A hydraulic pump has to be hung on a diesel engine's flywheel housing, in line with the crankshaft. Distances are from the housing's face.

- Housing SAE 4: pilot bore 361.95, twelve M10 threads on a 381 circle, the first 15 degrees off the horizontal.
- Pump SAE C: pilot 127, standing 9 proud of its flange; four M12 bolts on a 114.5 square, their heads on the engine side.
- The pump's splined shaft is 52 long from its flange. At least 35 of it must lie in the coupling's hub, which is 110 across and begins level with the housing's face. The coupling's flange begins 44 inside.
- Three pumps in a row, 100 kg together, hang from it with 293 Nm at the first pump's flange; allow three times that for shock.
- Yearly number: 40.

Shaft and crank must share one axis, so the part centres on both pilots. It is cut by laser from S355 plate. Spigot and bore are then milled in one setting, which keeps them concentric.

The flange is 15 mm thick. That puts 37 mm of the 52 mm shaft into the hub, 2 mm more than needed, and takes the whole 9 mm pump pilot. A spigot of 361.8 mm stands 5 mm into the housing with 0.15 mm of play. The bore is 127.06 mm, and the coupling's 110 mm hub turns clear within it.

With shock the pumps' moment is 880 Nm. Over the 114.5 mm bolt square that is 3.8 kN a bolt, little for M12. Their heads end about 13 mm inside the housing, well short of the coupling's flange. An outside diameter of 412 mm leaves 10 mm of steel beyond the M10 holes.

CAD program (CadQuery, mm):

```python
"""Pump plate."""

import cadquery as cq

CLEAR = {3: 3.4, 5: 5.5, 6: 6.6, 8: 9, 10: 11, 12: 13.5, 16: 17.5, 20: 22}
RUN, PILOT = 0.06, 0.15  # play of a shaft in its bush, and of a spigot
PUMP_PLATE_D = 412
PUMP_PLATE_T = 15
PUMP_SPIGOT = 5
BELL_PILOT, BELL_BOLTS = 361.95, 381  # SAE 4 housing
SAE_C = (127, [(-57.25, -57.25), (-57.25, 57.25), (57.25, -57.25), (57.25, 57.25)])


def make_pump_plate():  # centres the SAE C pump in the SAE 4 housing
    plate = cq.Workplane("YZ").circle(PUMP_PLATE_D / 2).extrude(-PUMP_PLATE_T)
    spigot = cq.Workplane("YZ").circle((BELL_PILOT - PILOT) / 2).extrude(PUMP_SPIGOT)
    return (
        plate.union(spigot)
        .faces(">X")
        .workplane(origin=(0, 0, 0))
        .hole(SAE_C[0] + RUN)
        .pushPoints(SAE_C[1])
        .hole(CLEAR[12])
        .polarArray(BELL_BOLTS / 2, 15, 360, 12)
        .hole(CLEAR[10])
    )


result = make_pump_plate()
```
